This upright carries a tile saw's cutting head on one side of the frame; measure from the head's pivot axis on the face that meets both frame and head, with x to the rear and z up. It holds a fixed 20 mm pivot shaft, secured by a 6 mm cross pin; lets an M8 clamp bolt sweep at 40 mm radius from straight ahead to 22 degrees up; takes four M8 frame screws at x ±30, z -287 and -239, and a vertical M6 depth screw at x -91, 8 mm behind the face, on which the head lands at z -29; and leads the mains cord from an M16 gland at z -170 to an exit in the face at z -82, past an earth screw, under a cover held by M4 screws at x ±44, z -66 and -188. A wrench holder screws to its front side at z -138 and -156, hose clips to its rear side at z -100 and -220. The head weighs up to 150 N, 196 mm in front of the face, and a 30 N feed force acts 356 mm in front, where the cut must stay within 0.5 mm in 300; it stands in spray, and 4,000 are needed a year.

Hub, slot, screw bosses and a cord chamber in one piece call for a casting, and 4,000 a year pays for a die. The post is die-cast A380 with 3.5 mm walls and 1 degree of draft, then reamed, tapped and powder coated, with the shaft's bore, the pin's hole, the threads and the earth screw's seat masked: a coat would keep the shaft out and insulate the earth terminal.

It is a box 104 mm wide and 48 mm deep, open towards the frame so that the cord can be laid in. Feeding twists it by 30 x 0.356 = 10.7 N m, and an open box resists that poorly. Slanted ribs 4.4 mm thick at their roots therefore run from the hub to the side walls and form a diamond below. The diamond leaves its middle free for gland, cord and earth screw.

The cord chamber must be shut against spray, for the mains cord's jacket is opened here for the earth core. A cover from z -58 to -196 would end 2.6 mm short of the cross ribs above and below it, and water could run in onto the cord. The cover's designer is therefore asked to make it 5 mm longer at each end, from z -53 to -201, with its screws where they are, so that it laps each rib by 2.4 mm. The post's ribs and screw holes are drawn to suit.

The hub is 64 mm long, which holds the shaft straight and leaves room for the cross pin. The head's weight makes 150 x 0.196 = 29 N m at the foot. Over screw rows 48 mm apart, that is about 600 N on a row, light for two M8 screws in threads 19 mm deep, where pockets cored from the back cut the tapped holes short. A lug with a web below it carries the depth screw.

The model, in FreeCAD:

```python
"""Post."""

import math
import FreeCAD as App
import Part
from FreeCAD import Vector

WALL = 3.5
PITCH = {4: 0.7, 5: 0.8, 6: 1, 8: 1.25, 10: 1.5, 12: 1.5, 16: 1.5}
Y = Vector(0, 1, 0)
Z = Vector(0, 0, 1)
SHAFT_D = 20
PLUNGE = (0, 22)
PLUNGE_SLOT_R = 40
PLUNGE_SLOT = (180 - PLUNGE[1], 180.8)  # it ends 0.8 degrees below straight ahead, before the blade can reach the floor of the grooves in the saw's table, however the depth screw is set
POST_HALF, POST_DEPTH, POST_BOSS, POST_LOW = 52, 48, 64, -305
POST_SCREWS = [(x, z) for x in (-30, 30) for z in (-287, -239)]
COVER_Z = (-201, -53)  # the cover laps the cross ribs, to keep spray off the cord
POST_RIB, POST_CROSS_RIBS, POST_KNEE = 4.4, (COVER_Z[0] + 1, COVER_Z[1] - 1), (POST_HALF - 2, -140)
POST_BRACES = [((0, 0), (POST_KNEE[0], POST_CROSS_RIBS[1])), *[((0, z), POST_KNEE) for z in POST_CROSS_RIBS]]  # slanted ribs keep the open post from twisting, and leave its middle to the cord
COVER_SCREWS = [(x, z) for x in (-44, 44) for z in (COVER_Z[0] + 13, COVER_Z[1] - 13)]
STOP_AT = (-91, 8)
STOP_LUG = -62
GLAND_Z = -170
HOLDER_Z = -147
HOLDER_SCREWS = (-9, 9)
POST_CLIP_Y, POST_CLIP_Z, POST_EARTH = 14, (-220, -100), (22, 30, -140)


def polar(r, angle, about=(0, 0)):
    return about[0] + r * math.cos(math.radians(angle)), about[1] + r * math.sin(math.radians(angle))


def bend(r, about, start, end):
    """Three points of an arc between two angles."""
    return [polar(r, angle, about) for angle in (start, (start + end) / 2, end)]


def outline(y, *parts):
    """A closed wire at a height y, drawn in x, z through single corners and three-point arcs, with lines between them."""
    parts = [[Vector(x, y, z) for x, z in part] for part in parts]
    edges = []
    for part, following in zip(parts, parts[1:] + parts[:1]):
        if len(part) == 3:
            edges.append(Part.Arc(*part).toShape())
        if not part[-1].isEqual(following[0], 1e-6):
            edges.append(Part.makeLine(part[-1], following[0]))
    return Part.Wire(edges)


def drafted(draw, y, end, taper):
    """A solid from a height y to another, narrowing on the way; draw(y, inset) gives its outline."""
    return Part.makeLoft([draw(y, 0), draw(end, abs(end - y) * fall(taper))], True, True)


def disc(at, y, end, r, taper):
    """A round solid about x, z from a height y to another, narrowing on the way."""
    height = abs(end - y)
    cone = Part.makeCone(r, r - height * fall(taper), height)
    cone.Placement = App.Placement(Vector(at[0], y, at[1]), App.Rotation(Vector(1, 0, 0), 90 if end < y else -90))
    return cone


def arc_slot(y, r, start, end, width):
    first, last = polar(r, start), polar(r, end)
    outer, inner = r + width / 2, r - width / 2
    return outline(
        y,
        bend(outer, (0, 0), start, end),
        bend(width / 2, last, end, end + 180),
        bend(inner, (0, 0), end, start),
        bend(width / 2, first, start + 180, start + 360),
    )


def post_outline(y, inset=0):
    half, low = POST_HALF - inset, POST_LOW + inset
    r, top = 12 - inset, POST_HALF - 0.5 - inset
    return outline(
        y,
        bend(r, (half - r, low + r), 270, 360),
        bend(top, (half - top, half - top), 0, 90),
        bend(top, (top - half, half - top), 90, 180),
        bend(r, (r - half, low + r), 180, 270),
    )


def bolt_slot(r, start, end, depth, draft):
    """An M8 bolt runs in it with 0.35 to spare at each side, and meets its ends at the two angles."""
    spare = math.degrees(0.3 / r)
    start, end = start + spare, end - spare
    mouth = 4.35 + depth * fall(draft)
    return drafted(lambda y, inset: arc_slot(y, r, start, end, 2 * (mouth - inset)), 0, depth, draft)


def turned(at, along, *profile):
    """A profile of (radius, depth) revolved about the line from a point along a direction."""
    points = [Vector(r, 0, depth) for r, depth in [(0, -1), *profile, (0, -1)]]
    solid = Part.Face(Part.makePolygon(points)).revolve(Vector(0, 0, 0), Z, 360)
    solid.Placement = App.Placement(Vector(*at), App.Rotation(Z, along))
    return solid


def drilled(at, along, d, depth):
    r = d / 2
    return turned(at, along, (r, -1), (r, depth), (0, depth + 0.6 * r))


def tapped(at, along, size, depth):
    r, bottom = (size - PITCH[size]) / 2, depth + 3 * PITCH[size]
    return turned(at, along, (size / 2, -1), (size / 2, depth), (r, depth), (r, bottom), (0, bottom + 0.6 * r))


def fall(degrees):
    return math.tan(math.radians(degrees))


POST_HOLES = [tapped((x, 0, z), Y, 8, 23) for x, z in POST_SCREWS]
COVER_HOLES = [tapped((x, 0, z), Y, 4, 10) for x, z in COVER_SCREWS]
HOLDER_X, HOLDER_Y = polar(11, 89, (-POST_HALF, 0))  # on the drafted front wall
HOLDER_HOLES = [drilled((HOLDER_X, HOLDER_Y, HOLDER_Z + z), Vector(1, -fall(1), 0), 2.3, 8) for z in HOLDER_SCREWS]
POST_CLIP_HOLES = [drilled((POST_HALF - POST_CLIP_Y * fall(1), POST_CLIP_Y, z), Vector(-1, -fall(1), 0), 3.4, 9) for z in POST_CLIP_Z]
POST_EARTH_HOLE, SHAFT_PIN_Y = tapped(POST_EARTH, Y, 4, 9), POST_BOSS - 8
POST_DRILLING = [*POST_HOLES, *COVER_HOLES, *HOLDER_HOLES, *POST_CLIP_HOLES, POST_EARTH_HOLE, drilled((0, 0, 0), Y, SHAFT_D, POST_BOSS + 5),
                 drilled((0, SHAFT_PIN_Y, 16), Z * -1, 6, 36), tapped((*STOP_AT, STOP_LUG), Z * -1, 6, 11), tapped((0, POST_DEPTH, GLAND_Z), Y * -1, 16, 10)]


def far_edges(shape):
    """The edges of the faces at the greatest y."""
    end = max(face.CenterOfMass.y for face in shape.Faces)
    return [edge for face in shape.Faces if face.CenterOfMass.y > end - 0.001 for edge in face.Edges]


def lug_outline(y, inset):
    root, end, r = 2 - POST_HALF - inset, STOP_AT[0] - 6, 2 - inset
    return outline(
        y,
        [(root, STOP_LUG - inset)],
        bend(r, (end, STOP_LUG - 2), 90, 180),
        bend(r, (end, STOP_LUG - 6), 180, 270),
        [(root, STOP_LUG - 8 + inset)],
    )


def gusset_outline(y, inset):
    """Only the slanted side is drafted; the others are inside the lug and the wall."""
    tip, root, top, low = STOP_AT[0] + 8, 2 - POST_HALF, STOP_LUG - 6, STOP_LUG - 40
    slant = math.hypot(root - tip, top - low)
    return outline(
        y,
        [(tip + inset * slant / (top - low), top)],
        [(root, top)],
        [(root, low + inset * slant / (root - tip))],
    )


def post_body():
    body = drafted(post_outline, 0, POST_DEPTH, 1)
    body = body.makeFillet(3, far_edges(body))
    boss = disc((0, 0), POST_DEPTH - 1, POST_BOSS, 16, 2)
    lug = drafted(lug_outline, 0, 15, 0.6)
    gusset = drafted(gusset_outline, 0, 5, 2)
    body = body.fuse(boss).fuse(lug).fuse(gusset).removeSplitter()
    for at in POST_SCREWS:
        body = body.cut(disc(at, POST_DEPTH, 19, 11.5 / 2, 2))
    return body


def post_room():
    """The hollow of the post, less its bosses and ribs."""
    half = POST_RIB / 2
    braces = [((side * a, b), (side * c, d)) for (a, b), (c, d) in POST_BRACES for side in (-1, 1)]
    room = drafted(lambda y, inset: post_outline(y, WALL + inset), 0, POST_DEPTH - WALL, 1)

    # the seam of the middle boss lies in the upright rib
    room = room.cut(disc((0, 0), POST_DEPTH, 0, 16, 1).rotated(Vector(0, 0, 0), Y, 90))
    for r, width in ((PLUNGE_SLOT_R + 6.5, 14), (PLUNGE_SLOT_R, 16)):
        room = room.cut(drafted(lambda y, inset: arc_slot(y, r, PLUNGE_SLOT[0], 183, width - 2 * inset), POST_DEPTH, 0, 1))
    for at in POST_SCREWS:
        room = room.cut(disc(at, POST_DEPTH, 0, 9, 1))

    for x, z in COVER_SCREWS:
        side = math.copysign(1, x)
        end = x - 4.5 * side

        def pad(y, inset):
            return outline(
                y,
                [(60 * side, z - 4.4 + inset)],
                bend(4 - inset, (end + 4 * side, z - 0.4), 270, 270 - 90 * side),
                bend(4 - inset, (end + 4 * side, z + 0.4), 90 + 90 * side, 90),
                [(60 * side, z + 4.4 - inset)],
            )

        room = room.cut(drafted(pad, POST_DEPTH, 0, 0.5))

    cross_ribs = [((-60, z), (60, z)) for z in (*POST_CROSS_RIBS, POST_SCREWS[0][1], POST_SCREWS[1][1])]
    upright = ((0, POST_CROSS_RIBS[1]), (0, 60))
    for start, end in (*cross_ribs, upright, *braces):
        angle = math.degrees(math.atan2(end[1] - start[1], end[0] - start[0]))

        def rib(y, inset):
            return outline(
                y,
                [polar(half - inset, angle - 90, start)],
                [polar(half - inset, angle - 90, end)],
                [polar(half - inset, angle + 90, end)],
                [polar(half - inset, angle + 90, start)],
            )

        room = room.cut(drafted(rib, POST_DEPTH, 0, 1))

    lines = [Part.makeLine(Vector(a, 0, b), Vector(c, 0, d)) for (a, b), (c, d) in braces]

    def beside_brace(edge):
        middle = sum(edge.ParameterRange) / 2
        if abs(edge.tangentAt(middle).y) <= 0.9:
            return False
        at = edge.valueAt(middle)
        point = Part.Vertex(at.x, 0, at.z)
        return any(line.distToShape(point)[0] < half for line in lines)

    room = room.makeFillet(1.5, [edge for edge in room.Edges if beside_brace(edge)])
    room = room.cut(disc((0, GLAND_Z), POST_DEPTH, POST_DEPTH - 6.5, 13, 2))
    room = room.cut(disc(POST_EARTH[::2], POST_DEPTH, POST_EARTH[1], 4.7, 1))

    # rounding the far end leaves fillets at the roots of walls and ribs
    return room.makeFillet(1, far_edges(room))


piece = post_body().cut(post_room()).cut(bolt_slot(PLUNGE_SLOT_R, *PLUNGE_SLOT, POST_DEPTH, 0.6))
for hole in POST_DRILLING:
    piece = piece.cut(hole)

result = piece
Part.show(result)
```
